- Covers two guide rollers at one corner of a linear carriage and carries the wiper that cleans the rail in front of them.
- Datum: carriage end face (x = 0, inward positive), carriage side face (y = 0, outward positive), machine bed (z = 0).
- Rollers: 19 mm across, axes at x 25.5 and 46, y −8, between z 14.3 and 22.7. They stand 1.5 mm out of the side face.
- Carriage: underside at z 26.5; M2 threads in its side at x 3 and 42.5, z 34.5.
- Rail flank at y −15.
- Wiper pack: 7.5 mm thick, on one M3 screw at y −8, z 18.5, with its back edge at y −2. It must stay inside the end face and must not turn.
- Free space: x 0 to 52, z 13 to 41.4, up to 6 mm outward. The read head starts at x 53 and covers the rest of the inner roller.
- 500 a year, removable from the side.

One milled piece of 6061-T6 does both jobs, so the wiper comes away with the cover.

The plate is 52 mm long and 4 mm thick, from z 14.5 to 41. A bay 2.2 mm deep on its inner side gives the protruding rollers 0.7 mm of clearance and leaves a 1.8 mm wall. The bay's corner has a 4.2 mm radius for the cutter. The inner roller sets the length: it stands out of the side face as far as x 51.1, and a plate of 49 mm would leave 2.1 mm of it bare. Plate and bay therefore run on to x 52, 1 mm short of the read head.

A block 7 mm thick reaches in under the carriage, to 1 mm from the rail. It stands 1 mm past the outer roller, and its face lies 8 mm inside the carriage's end, so the 7.5 mm wiper pack stays 0.5 mm back. The M3 thread uses the block's full depth.

A lip runs on from the block to the end face, 0.1 mm behind the wiper's back edge. It stops the wiper turning on its single screw. Counterbores 2.2 mm deep sink the two M2 heads.

The part in build123d (millimetres):

```python
"""Right guide housing.

x is measured from the carriage's middle, so its end face lies at x = 88; y from the rail's middle, so the
carriage's side face lies at y = -48 and outward is -y; z from the machine bed.
"""

from build123d import *

CLEAR = {2: 2.4, 3: 3.4, 4: 4.5, 5: 5.5, 6: 6.6}
CARRIAGE_L = 176
WAY_Z = 18.5
NEAR = -48
UNDER = 26.5
END = CARRIAGE_L / 2
ROLLER_Y = 40
HOUSING_L, HOUSING_T, HOUSING_Z0, HOUSING_Z1, HOUSING_EDGE = 52, 4, 14.5, 41, 0.6  # long enough to cover the inner roller
HOUSING_SCREW_X = (45.5, 85)
HOUSING_SCREW_Z = 34.5
HOUSING_BORE = 4
HOUSING_BORE_DEPTH = 2.2
BAY_DEPTH, BAY_Z = 2.2, 24  # room for the rollers
WIPER_T = 2.5
WIPER_BACK = 6
WIPER_SUNK = 0.5
RING_T = 5
BLOCK_L, BLOCK_Y = 7, 34  # carries a wiper
BLOCK_END = END - WIPER_SUNK - WIPER_T - RING_T
LIP_Y = ROLLER_Y + WIPER_BACK + 0.1  # the wiper's back edge lies against this lip and cannot turn
ROOM_R = 4.2
BELOW = (Align.CENTER, Align.CENTER, Align.MAX)


def bore(d, depth, lead_in=0.0):
    Cylinder(d / 2, depth, align=BELOW, mode=Mode.SUBTRACT)
    if lead_in:
        Cone(d / 2, d / 2 + lead_in, lead_in, align=BELOW, mode=Mode.SUBTRACT)


def level(z, up=1):
    return Plane(origin=(0, 0, z), x_dir=(1, 0, 0), z_dir=(0, 0, up))


def flank(y):
    """A face toward -y; its sketch axes are x and z."""
    return Plane.XZ.offset(-y)


def end_face(x, way):
    return Plane(origin=(x, 0, 0), x_dir=(0, way, 0), z_dir=(way, 0, 0))


def wiper_block(way, side, back):
    """The block that carries a wiper and the lip that clocks it; back is where they meet their housing's plate."""
    with BuildPart() as block:
        with BuildSketch(level(HOUSING_Z0)):
            for x, y in ((BLOCK_END, BLOCK_Y), (END, LIP_Y)):
                with Locations((way * (BLOCK_END - BLOCK_L + x) / 2, side * (y + back) / 2)):
                    Rectangle(x - BLOCK_END + BLOCK_L, back - y)
        extrude(amount=UNDER - HOUSING_Z0)
        with Locations(end_face(way * BLOCK_END, way)), Locations((way * side * ROLLER_Y, WAY_Z)):
            bore(3, BLOCK_L)
    return block.part


block = wiper_block(1, -1, -NEAR)
with BuildPart() as housing:
    with Locations((END, NEAR, HOUSING_Z0)):
        Box(HOUSING_L, HOUSING_T, HOUSING_Z1 - HOUSING_Z0, align=(Align.MAX, Align.MAX, Align.MIN))
    chamfer(housing.faces().sort_by(Axis.Y)[0].edges(), HOUSING_EDGE)
    with Locations((BLOCK_END - BLOCK_L, NEAR, HOUSING_Z0)):
        Box(HOUSING_L, BAY_DEPTH, BAY_Z - HOUSING_Z0, align=(Align.MAX, Align.MAX, Align.MIN), mode=Mode.SUBTRACT)
    fillet(housing.edges().filter_by(Axis.Y).sort_by_distance((BLOCK_END - BLOCK_L, NEAR, BAY_Z))[0], ROOM_R)
    add(block)
    with Locations(flank(NEAR - HOUSING_T)), Locations(*[(x, HOUSING_SCREW_Z) for x in HOUSING_SCREW_X]):
        bore(HOUSING_BORE, HOUSING_BORE_DEPTH)
        bore(CLEAR[2], HOUSING_T)

result = housing.part
```
